- Closes a clip-in quadcopter battery and keeps its live parts from being touched or shorted.
- Datum: the case's rim, z = 0, with y = 0 at the craft's centre and the nose toward -y; mm.
- Case: rim 19.0 x 23.9 outside, wall about 1.05. At the tail, from x = -6.2 to 8.2, the wall is a latch spring that ends 0.5 below the rim and must stay free.
- Protection board inside: 16.4 x 15 x 0.8, centred at y = 0.75, top face at z = 1.8, pushed upward by foam. Its chips stand up to 1.2 higher, in the middle toward the tail.
- Charging socket on that board: 4 x 4.25 x 2.9, centred at x = 1.3, its mouth at y = -6 facing the nose; the plug must reach it.
- Two sprung contacts come down on the board at x = ±6.5, y = 5.2, with tips 1 wide.
- Craft: a roof at z = 1.15 over the nose and tail ends; between them, a circuit board at z = 6. Under that board hangs the power switch, down to z = 4.6, over x = ±3.35 and y = 7.5 to 10.1.
- Never opened by the owner; 200,000 a year.

Since nobody opens it, the lid is ultrasonically welded on, and ABS welds well to a case of the same plastic. A flat underside would spread the ultrasound over the rim's full 1 mm and weld poorly, so the plate has an energy director, a small ridge that melts to make the weld. It is 0.25 mm high and 0.5 mm wide, and follows the middle of the case's rim along both sides and the nose. It stops short of the corners, and the tail has none, so that the latch spring stays free. The lid is injection moulded, with every opening facing upward, so no slide is needed.

The plate is 1 mm thick. A low hump rises from it over the protection board, whose top face bears on the hump's ceiling under the push of the foam. A second, smaller hump gives the chips 1.3 mm of room. Its top at z = 4.1 stays 1.9 mm below the craft's board, but only 0.5 mm below the power switch.

Two windows, about 3 x 5.4 mm, let the contact tips land at least 0.8 mm off centre sideways. The pads lie 1 mm below the surface, out of reach of a flat coin. The socket stands in an open notch that runs on toward the nose for its plug.

A shallow spigot centres the lid on the case for welding. Until the energy director melts, the spigot dips only 0.1 mm into the case, so the welding nest must guide the lid's edge too. A 0.1 mm ridge at the nose end sits close under the craft's roof and stops the battery rolling.

The part in build123d (millimetres):

```python
"""Battery lid. The case's rim, z = 0 in the brief, is at z = 7.6 here."""

import functools
from build123d import *

WALL = 0.95
DRAFT = 0.5
DECK = 9.7  # upper face of the battery bay's roof
BELLY = DECK - WALL
BAY_W, BAY_FRONT, BAY_REAR, BAY_BOTTOM = 21.4, -14, 12.9, 1.2
BAY_L, BAY_Y = BAY_REAR - BAY_FRONT, (BAY_FRONT + BAY_REAR) / 2
BAY_WALL = WALL + 0.12  # at its root; the draft takes the rest
PACK_PLAY, PACK_WALL, PACK_FLOOR = 0.1, 1.05, 1
PACK_INSET = BAY_WALL + PACK_PLAY
SWING_ROOM = 0.6
OVERTRAVEL = 0.15
PACK_FRONT = BAY_FRONT + PACK_INSET
PACK_BOTTOM, PACK_TOP = BAY_BOTTOM - 0.1, BELLY - OVERTRAVEL
LID_Z, LID_HUMP_W, LID_HUMP_L, LID_HUMP_H = PACK_TOP - PACK_FLOOR, 8.2, 10.2, 1.3
DIRECTOR_H = 0.25  # energy director, twice as wide as high
CELL_T = 5
CELL_Z = PACK_BOTTOM + PACK_FLOOR
GUARD_W, GUARD_L, GUARD_Y = 16.4, 15, 0.75  # the cell's protection board
INSULATOR = (15.4, 13.8, 2)
GUARD_Z = CELL_Z + CELL_T + 0.75 * INSULATOR[2]
TAB_X = 6.5
SOCKET_X, SOCKET_Y, SOCKET_SIZE, SOCKET_ROOM = 1.3, -6, (4, 4.25, 2.9), 0.7  # JST SH, two poles, for the charging lead; Y is its mouth
PAD_WINDOW_X, PAD_WINDOW_Y = (5.2, 8.25), (2, 7.4)  # a contact's tip may land 0.8 to either side
BOARD_T = 0.8
LOW = (Align.CENTER, Align.CENTER, Align.MIN)
HIGH = (Align.CENTER, Align.CENTER, Align.MAX)


def bay_plan(inset, short=0.0):
    """Plan of the battery bay, inset from its outside, and short of its tail by so much more."""
    with BuildSketch() as plan:
        with Locations((0, BAY_Y - short / 2)):
            RectangleRounded(BAY_W - 2 * inset, BAY_L - 2 * inset - short, max(1.5 - inset, 0.3))
    return plan.sketch


def pack_plan(inset=0.0):
    return bay_plan(PACK_INSET + inset, SWING_ROOM)


@functools.cache
def make_battery_lid():
    shelf, spigot, rear = GUARD_Z + BOARD_T, PACK_WALL + 0.08, GUARD_Y + GUARD_L / 2
    humps = ((GUARD_W + 0.2, GUARD_L + 0.2, GUARD_Y, shelf), (LID_HUMP_W, LID_HUMP_L, rear - 0.2 - LID_HUMP_L / 2, shelf + LID_HUMP_H))
    with BuildPart() as lid:
        with BuildSketch(Plane.XY.offset(LID_Z)):
            add(pack_plan(0.04))
        extrude(amount=PACK_FLOOR, taper=DRAFT)
        chamfer(lid.edges().group_by(Axis.Z)[-1], 0.2)  # leads the pack into the bay
        # A low ridge at the nose lies against the bay's roof, so the pack can't roll
        with Locations((0, PACK_FRONT + 0.9, PACK_TOP)):
            Box(GUARD_W + 1.6, 1, OVERTRAVEL - 0.05, align=LOW)
        # A spigot centres the lid for welding; it is left off along the protection board
        with BuildSketch(Plane.XY.offset(LID_Z)):
            add(pack_plan(spigot))
            add(pack_plan(spigot + 0.6), mode=Mode.SUBTRACT)
            with GridLocations(2 * TAB_X + 1, 0, 2, 1), Locations((0, GUARD_Y + 2)):
                Rectangle(6, GUARD_L + 6, mode=Mode.SUBTRACT)
        extrude(amount=-0.35)
        # The energy director, over the middle of the case's rim: square bars on edge, half sunk in the plate; none at the tail, where the latch spring must stay free
        bar, middle, ends = DIRECTOR_H * 2**0.5, PACK_INSET + 0.04 + PACK_WALL / 2, 2 * (PACK_INSET + PACK_WALL)
        with Locations(*[(side * (BAY_W / 2 - middle), BAY_Y - SWING_ROOM / 2, LID_Z) for side in (-1, 1)]):
            Box(bar, BAY_L - SWING_ROOM - ends, bar, rotation=(0, 45, 0))
        with Locations((0, BAY_FRONT + middle, LID_Z)):
            Box(BAY_W - ends, bar, bar, rotation=(45, 0, 0))
        # A low hump holds the protection board, a higher one covers its chips
        for width, length, y, ceiling in humps:
            with BuildSketch(Plane.XY.offset(PACK_TOP)):
                with Locations((0, y)):
                    RectangleRounded(width + 2 * PACK_WALL, length + 2 * PACK_WALL, 1.2)
            extrude(amount=ceiling + PACK_FLOOR - PACK_TOP, taper=DRAFT)
            chamfer(lid.edges().group_by(Axis.Z)[-1], 0.4)
        for width, length, y, ceiling in humps:
            with BuildSketch(Plane.XY.offset(LID_Z)):
                with Locations((0, y)):
                    RectangleRounded(width, length, 0.3)
            extrude(amount=ceiling - LID_Z, taper=DRAFT, mode=Mode.SUBTRACT)
        # Windows for the two contacts
        (inner, outer), (start, end) = PAD_WINDOW_X, PAD_WINDOW_Y
        with BuildSketch(Plane.XY.offset(shelf)):
            with GridLocations(inner + outer, 0, 2, 1), Locations((0, (start + end) / 2)):
                RectangleRounded(outer - inner, end - start, 0.4)
        extrude(amount=PACK_WALL, taper=-1, mode=Mode.SUBTRACT)
        # The charging socket stands in an open notch, with the way free for its plug
        with BuildSketch(Plane.XY.offset(shelf)):
            with Locations((SOCKET_X, SOCKET_Y + SOCKET_SIZE[1] + 0.15)):
                Rectangle(SOCKET_SIZE[0] + 2 * SOCKET_ROOM, 2 * SOCKET_SIZE[1], align=HIGH[1:])
        extrude(amount=SOCKET_SIZE[2], taper=-DRAFT, mode=Mode.SUBTRACT)
    return lid.part


result = make_battery_lid()
```
